This plate carries the name on each side of a stage light's head. It lies on a raised, shield-shaped pad that is curved to a radius of 101.7 mm about the beam axis. Measured forward from the head's pivot, the pad is 62 mm wide at its straight front edge, at 99.5 mm, narrows to 51 mm at 62.5 mm, and ends in a point at 54.5 mm. A steel bracket sweeps past 105 mm from the beam axis whenever the head is tilted, and must never touch the plate. The casting beneath gets warm, and the light is handled and wiped often. With two on each light, 40,000 are needed a year.

A flat film that bends to the pad avoids a curved moulding. Polycarbonate 0.5 mm thick is enough: at a radius of 101.7 mm its surface stretches only 0.25/101.7, or 0.25 %, so the adhesive on its back can hold the curve. It is cut on a steel rule.

The outline follows the pad 1.5 mm inside its edge. That keeps the whole film on the pad even when it is placed a millimetre off. The plate comes to about 59 mm wide and 42 mm long. On the pad its face lies 102.2 mm from the beam axis, 2.8 mm clear of the bracket.

CAD program (CadQuery, mm):

```python
"""Badge."""

import cadquery as cq

BARREL_R = 98
BAND = 2.5
FRONT_Z = 102
PAD_H, PAD_SHAPE = 1.2, [(31, 99.5), (25.5, 62.5), (0, 54.5)]  # half of the shield under the badge: x, z
BADGE_T, BADGE_INSET = 0.5, 1.5


def across(y):
    """A sketch plane square to the pivot axis: its x is the head's z, its y the head's x."""
    return cq.Workplane("ZX", origin=(0, y, 0))


def barrel(grow):
    """The barrel's front cylinder, its radius larger by grow."""
    return cq.Workplane("XY").circle(BARREL_R + grow).extrude(FRONT_Z + 2)


shield = [(z, -x) for x, z in PAD_SHAPE[:2]] + [(z, x) for x, z in PAD_SHAPE[::-1]]

badge = (
    across(BARREL_R - 10)
    .polyline(shield)
    .close()
    .offset2D(-BADGE_INSET, "intersection")
    .extrude(20)
    .intersect(barrel(BAND + PAD_H + BADGE_T))
    .cut(barrel(BAND + PAD_H))
)

result = badge
```
